This frame is the left wall of a drone's battery bay, and the left wing seats against it. Datum: x forward, y left from the centreline, z up from the wing's chord plane, in mm.

- Bulkheads at x = −10 and 170 have pockets for tongues 2.3 × 5, 4 deep, at y 43.3, z 27.
- The tray's edge is at y 36. Its tabs, 2 long, are 12 × 2 at x 20, z −6, and 2 × 10 at x 146.3, z 6.
- Battery: side at y 35.7, x 26.5 to 145.
- Wing root: y 50, x 28 to 136, z ±10. This frame holds the wing's 4 mm dowel at x 128, 8 deep, and a 30 × 10 connector at x 92, 10 deep. A 6 × 16 blade at x 40 to 46 is fitted from below.
- The hatch closes at z 32, with 6 × 3 magnets at x 2 and 156, y 41.5.
- A landing strut, y 36 to 40 and 5 deep, arrives at x −10, z −19.7, rising 16° forward with 155 N.
- Body shell inside: about 48 half width, widest at z 14.
- 300 a year.

Four jobs meet here: hatch sill, battery wall, wing seat and landing strut. One sintered PA12 piece does them all without joints between them, and 300 a year would not pay for a mould of this shape.

The wall is 2 mm thick from y 36, which leaves the battery 0.3 mm of play. Three windows lighten it. The sill runs full length from z 22 to 32 and ends in the two tongues. Its magnet pockets are 3 mm deep, so the magnets lie flush.

The wing pad reaches out to y 50. I hollow it on both sides of the connector, leaving a 2.5 mm face, and open it under the connector for the leads. The blade's slot is open at the bottom, because the blade comes from there.

The strut carries on at 4 × 5 mm until it runs into the floor ledge and the wing pad. Its 155 N makes about 8 MPa, which nylon takes easily.

The model, in build123d:

```python
"""Left side frame."""

import functools
import math
from bisect import bisect
from itertools import accumulate
from build123d import *

SHELL = 1.0
BOND = 0.15
FIT = 0.1  # glue line round a bought part
TENON_FIT, TENON_TIP = 0.2, 0.4  # glue line round a sintered tenon, and its lead-in
LEAD_IN = 0.5
WING = [(44, 150, -78, 14.5, 12), (257, 139, -98, 12.5, 10), (387, 114, -55, 10.5, 8), (552, 82, -74, 7.5, 5.5), (606, 29, -81, 6, 5), (621, 8, -83, 5.5, 4.8), (625, -14, -83, 2.5, 2.2)]
WING_ROOT = 50
BLADE_X = (40, 46)
BLADE_HALF = 8
BRACKET_Z = (-26, -7.2)
DOWEL_X, DOWEL_D, DOWEL_L = 128, 4, 16
PLUG_X, PLUG_SIZE = 92, (30, 10)
PAD_X, PAD_HALF = (28, 136), 10
SEAM_Z = 14
FUSELAGE = [(x, -half, half, low, high, full, SEAM_Z) for x, half, low, high, full in [
    (-243, 17, 5, 32, 3), (-218, 25, -1, 40, 3.5), (-170, 34, -18, 48, 4), (-120, 41, -34, 56, 4.5), (-42, 47, -41, 62, 5), (60, 49, -42, 63, 5), (160, 48, -41, 60, 5), (208, 46, -38, 54, 4.5)]]
TAIL_JOINT = -42
HATCH_X = (-10, 170)
HATCH_Z = 32
RAIL_Y, RAIL_Z = 41, 22
MAGNETS, MAGNET_D, MAGNET_H = [(x, y) for x in (2, 156) for y in (-41.5, 41.5)], 6, 3
FLOOR_Z = (-7, -5)
WELL_Y = (36, 38)
KEEL, KEEL_Y, KEEL_DEPTH = [(TAIL_JOINT, -29), (34, -7)], (36, 40), 5  # x, z: struts that lead a landing from the tail's lower screws into the wing pads
BATTERY_ENDS = (26.5, 145)


def at(point, z_dir=(0, 0, 1), x_dir=None):
    return Location(Plane(point, x_dir, z_dir) if x_dir else Plane(point, z_dir=z_dir))


AHEAD = (1, 0, 0)
AFT = (-1, 0, 0)
LEFT = (0, 1, 0)
RIGHT = (0, -1, 0)


def station(y, rows=WING):
    a, b = next(((a, b) for a, b in zip(rows, rows[1:]) if y <= b[0]), rows[-2:])
    return tuple(u + (v - u) * (y - a[0]) / (b[0] - a[0]) for u, v in zip(a, b))


def block(x, y, z, r=0, mode=Mode.ADD, place=Location()):
    """A box between three pairs of limits; r rounds its upright edges."""
    (x0, x1), (y0, y1), (z0, z1) = sorted(x), sorted(y), sorted(z)
    plane = Plane(place * Pos((x0 + x1) / 2, (y0 + y1) / 2, z0))
    with BuildSketch(plane) as outline:
        RectangleRounded(x1 - x0, y1 - y0, r) if r else Rectangle(x1 - x0, y1 - y0)
    return extrude(outline.sketch, amount=z1 - z0, dir=plane.z_dir, mode=mode)


def prism(points, span, plane=Plane.XY, r=0, mode=Mode.ADD):
    """A polygon on a plane, drawn along the plane's normal between two limits."""
    with BuildSketch(plane.offset(span[0])) as outline:
        Polygon(*points, align=None)
        if r:
            fillet(outline.vertices(), r)
    return extrude(outline.sketch, amount=span[1] - span[0], dir=plane.z_dir, mode=mode)


def posts(places, d, span, mode=Mode.ADD):
    """A cylinder along the z axis of each place, between two limits."""
    with Locations(*[p * Pos(0, 0, sum(span) / 2) for p in places]):
        Cylinder(d / 2, abs(span[1] - span[0]), mode=mode)


def holes(places, d, span):
    posts(places, d, span, Mode.SUBTRACT)


def lead_ins(places, d, width=LEAD_IN, depth=LEAD_IN):
    """Widens the mouth of a hole that runs along the z axis of each place."""
    with Locations(*[p * Pos(0, 0, depth / 2) for p in places]):
        Cone(d / 2 + width, d / 2, depth, mode=Mode.SUBTRACT)


def tenons(*joints):
    """Each joint is a place that looks into the other piece, the tenon's two sizes, and its depth."""
    for place, (width, height), depth in joints:
        block(span(width / 2), span(height / 2), (-1, depth - TENON_TIP), place=place)
        with BuildSketch(Plane(place).offset(depth - TENON_TIP)) as tip:
            Rectangle(width, height)
        extrude(tip.sketch, amount=TENON_TIP, dir=Plane(place).z_dir, taper=45)


def mortises(*joints):
    for place, (width, height), depth in joints:
        block(span(width / 2 + TENON_FIT), span(height / 2 + TENON_FIT), (-1, depth + TENON_FIT), mode=Mode.SUBTRACT, place=place)


def span(half):
    return (-half, half)


def spots(points, z=0):
    return [Pos(x, y, z) for x, y in points]


SIDE = at((0, 0, 0), RIGHT, AHEAD)  # sketches in side view are (x, z), drawn along -y
CUT, CLIP = Mode.SUBTRACT, Mode.INTERSECT


def section(x, y0, y1, z0, z1, n, mid, slope, side):
    """The outline across X at x: y0 to y1 wide at height mid, z0 to z1 high. n: 2 an ellipse, 3 full, 6 nearly square; (above, below) if they differ. Both halves lean in from mid by slope, the draft."""
    y, half, edges = (y0 + y1) / 2, (y1 - y0) / 2, []
    for high, power in zip((z1 - mid, z0 - mid), n if isinstance(n, tuple) else (n, n)):
        if abs(high) < 1e-6:
            edges.append(Edge.make_line((x, y1, mid), (x, y0, mid)))
            continue
        lean = min(slope * abs(high), 0.6 * half)
        turns = [k * math.pi / 400 for k in range(401)]
        rise = [abs(math.sin(t)) ** (2 / power) if 0 < k < 400 else 0 for k, t in enumerate(turns)]
        fine = [Vector(x, y + (half - lean * r) * math.copysign(abs(math.cos(t)) ** (2 / power), math.cos(t)), mid + high * r) for t, r in zip(turns, rise)]
        run = [0, *accumulate((b - a).length for a, b in zip(fine, fine[1:]))]
        spots = [(bisect(run, s := run[-1] * k / 12) - 1, s) for k in range(1, 12)]
        points = [fine[0], *(fine[i] + (fine[i + 1] - fine[i]) * ((s - run[i]) / (run[i + 1] - run[i])) for i, s in spots), fine[-1]]
        ways = [Vector(0, -lean, way * high).normalized() * (run[-1] / 12) for way in (1, -1)]
        edges.append(Edge.make_spline(points, ways, parameters=list(range(13)), scale=False))
    return Wire([edges[side < 0], Edge.make_line((x, y0, mid), (x, y1, mid))] if side else edges)


def rounded(s, depth, how):
    """Rows that close the end s over depth: a "dome", a barrel about "y" or "z" (which narrows at its tip, for draft), or "flat" with an edge of that radius."""
    x, y0, y1, z0, z1, n, mid = s
    y, out = (y0 + y1) / 2, []
    for f in (0.12, 0.2, 0.3, 0.4, 0.5, 0.6, 0.7, 0.8, 0.87, 0.93, 0.97, 0.99, 1):
        fy, fz = {"dome": (f, f), "y": (1, f), "z": (f, 1 - (1 - f) ** 4 * 1.3), "flat": (1, 1)}[how]
        edge = abs(depth) * (1 - f) * (how == "flat")
        out.append((x + depth * (1 - math.sqrt(1 - f * f)), y + (y0 - y) * fy + edge, y + (y1 - y) * fy - edge, mid + (z0 - mid) * fz + edge, mid + (z1 - mid) * fz - edge, n, mid))
    return out


def even(rows):
    """Rows at even steps, on curves that pass through the given ones and never overshoot them: a loft through uneven sections bulges."""
    flat = [(*r[:5], *(r[5] if isinstance(r[5], tuple) else (r[5], r[5])), r[6]) for r in rows]
    steps = [math.hypot(b[0] - a[0], max(abs(v - u) for u, v in zip(a[1:5], b[1:5]))) for a, b in zip(flat, flat[1:])]
    rates = [[(v - u) / h for u, v in zip(a, b)] for a, b, h in zip(flat, flat[1:], steps)]
    slopes = [rates[0], *([2 * p * q / (p + q) if p * q > 0 else 0 for p, q in zip(a, b)] for a, b in zip(rates, rates[1:])), rates[-1]]
    out, count = [], min(max(round(sum(steps) / 15), 20), 40)
    for i in range(count):
        s, k = i * sum(steps) / (count - 1), 0
        while k < len(steps) - 1 and s > steps[k]:
            s, k = s - steps[k], k + 1
        t, h = s / steps[k], steps[k]
        r = [(1 + 2 * t) * (1 - t) ** 2 * a + t * (1 - t) ** 2 * h * p + t * t * (3 - 2 * t) * b + t * t * (t - 1) * h * q for a, b, p, q in zip(flat[k], flat[k + 1], slopes[k], slopes[k + 1])]
        out.append((*r[:5], (r[5], r[6]), r[7]))
    return out


def laid(rows, wall, start, end, past):
    rows = [(*r[:5], r[5] if len(r) > 5 else 2.5, r[6] if len(r) > 6 else (r[3] + r[4]) / 2) for r in rows]
    if wall:
        slope = lambda k, i: (rows[min(k + 1, len(rows) - 1)][i] - rows[max(k - 1, 0)][i]) / (rows[min(k + 1, len(rows) - 1)][0] - rows[max(k - 1, 0)][0])
        rows = [(r[0], *(r[i] + wall * math.hypot(1, slope(k, i)) * (1 if i % 2 else -1) for i in range(1, 5)), *r[5:]) for k, r in enumerate(rows)]
    for way, how in ((1, start), (-1, end)):
        first, rest = (rows[0], rows[1:]) if way > 0 else (rows[-1], rows[-2::-1])
        first = (first[0] + way * (wall if how else -past * bool(wall)), *first[1:])
        rows = ((rounded(first, way * max(how[0] - wall, 1), how[1]) if how else [first]) + rest)[::way]
    return even(rows)


def body(rows, wall=0.0, start=None, end=None, side=0, past=1.0, draft=1.5, at=Plane.XY):
    """A smooth solid along X through rows (x, y0, y1, z0, z1, n, mid); n and mid may be left off; mid = z0 (a flat bottom) is for solid bodies with square or dome ends only.
    start, end: (depth, "dome", "y", "z" or "flat") closes that end inside the first or last x, round or with an edge radius, and the next row lies further in than depth; None cuts it square and leaves it open.
    With wall: the room inside, which runs past an open end. side: 1 or -1 gives only what lies above or below mid; a room then reaches 1 past it, so that a half shell is the one less the other. at: where X, Y and Z lie."""
    rows = [(*r[:6], r[6] - side * bool(wall)) for r in laid(rows, wall, start, end, past)]
    near = [(rows[max(k - 1, 0)], rows[min(k + 1, len(rows) - 1)]) for k in range(len(rows))]
    steep = [min(math.hypot(1, max(abs(b[1] - a[1]), abs(b[2] - a[2])) / (b[0] - a[0])), 4) for a, b in near]
    return Solid.make_loft([at * section(*r, math.tan(math.radians(draft)) * s, side) for r, s in zip(rows, steep)])


@functools.cache
def fuselage_body(inset=0.0):
    return body(FUSELAGE, inset, start=(7, "flat") if inset < 3 else None)


def spanwise(x, y, way=LEFT):
    return at((x, y, 0), way, AHEAD)


ROOM = SHELL + BOND
WELL_PLAY, WELL_WALL = 0.3, 2
TRAY_X, TRAY_HALF = (1, BATTERY_ENDS[1] + WELL_PLAY + WELL_WALL), WELL_Y[0]
WELL_WINDOWS = [(32, 62), (68, 100), (106, 138)]
SOCKET_DEPTH = 10
KERB = 8  # along the side frames
RAIL_ENDS = [[(at((x, side * 43.3, sum((RAIL_Z, HATCH_Z)) / 2), way, LEFT), (2.3, 5), 4) for x, way in zip(HATCH_X, (AFT, AHEAD))] for side in (1, -1)]
TRAY_TABS = [[(at((x, side * TRAY_HALF, z), (0, side, 0), AHEAD), size, 2) for x, z, size in ((20, sum(FLOOR_Z) / 2, (12, FLOOR_Z[1] - FLOOR_Z[0])), (TRAY_X[1] - WELL_WALL / 2, 6, (WELL_WALL, 10)))] for side in (1, -1)]


def keel(x, side):
    """The length of a keel strut that lies between two limits."""
    ends = [(end, station(end, KEEL)[1]) for end in x]
    prism([(a, z - KEEL_DEPTH / 2) for a, z in ends] + [(a, z + KEEL_DEPTH / 2) for a, z in ends[::-1]], sorted(-side * y for y in KEEL_Y), Plane(SIDE))


def blade_way():
    for side in (-1, 1):
        block((BLADE_X[0], BLADE_X[1] + 0.3), (side * (WELL_Y[0] - 4), side * 60), (BRACKET_Z[0], -4), mode=CUT)
        block((BLADE_X[0], BLADE_X[1] + 0.3), (side * (WELL_Y[0] - 1), side * 60), (BRACKET_Z[0], BLADE_HALF + FIT), mode=CUT)


@functools.cache
def make_left_side_frame():
    """Hatch sill, wall of the battery well and wing pad."""
    well = (BATTERY_ENDS[0] - 2.3, TRAY_X[1] + 3)
    with BuildPart() as frame:
        block(HATCH_X, (RAIL_Y, 60), (RAIL_Z, HATCH_Z))
        block(HATCH_X, (TRAY_HALF, 60), FLOOR_Z)
        block(HATCH_X, WELL_Y, (FLOOR_Z[0], FLOOR_Z[1] + KERB))
        block(well, WELL_Y, (FLOOR_Z[0], RAIL_Z + 2))
        block(well, (WELL_Y[0], RAIL_Y + 1), (RAIL_Z, RAIL_Z + 2))
        for x in WELL_WINDOWS:
            block(x, (PAD_HALF + 1.5, RAIL_Z - 1.5), span(WELL_Y[1] + 1), 3, CUT, SIDE)
        keel((HATCH_X[0], KEEL[1][0]), 1)
        posts(spots(MAGNETS[1::2]), MAGNET_D + 3, (HATCH_Z - MAGNET_H - 2, HATCH_Z))
        add(fuselage_body(ROOM), mode=CLIP)
        block(PAD_X, (WELL_Y[0], WING_ROOT), span(PAD_HALF))
        for x in ((BLADE_X[1] + 3, PLUG_X - 18), (PLUG_X + 18, DOWEL_X - 5)):
            block(x, (WELL_Y[1], WING_ROOT - 2.5), span(PAD_HALF), 2, CUT)
        block((PLUG_X - PLUG_SIZE[0] / 2 - FIT, PLUG_X + PLUG_SIZE[0] / 2 + FIT), (WING_ROOT - SOCKET_DEPTH, WING_ROOT), span(PLUG_SIZE[1] / 2 + FIT), mode=CUT)
        block((PLUG_X - 12, PLUG_X + 12), (WELL_Y[1] - 1, WING_ROOT - 4), (-PAD_HALF, -PLUG_SIZE[1] / 2), mode=CUT)  # for the socket's leads
        holes([spanwise(DOWEL_X, WING_ROOT)], DOWEL_D + FIT, (-DOWEL_L / 2, 0))
        lead_ins([spanwise(DOWEL_X, WING_ROOT, RIGHT)], DOWEL_D + FIT)
        holes(spots(MAGNETS[1::2]), MAGNET_D + FIT, (HATCH_Z - MAGNET_H, HATCH_Z))
        blade_way()
        tenons(*RAIL_ENDS[0])
        mortises(*TRAY_TABS[0])
    return frame.part


result = make_left_side_frame()
```
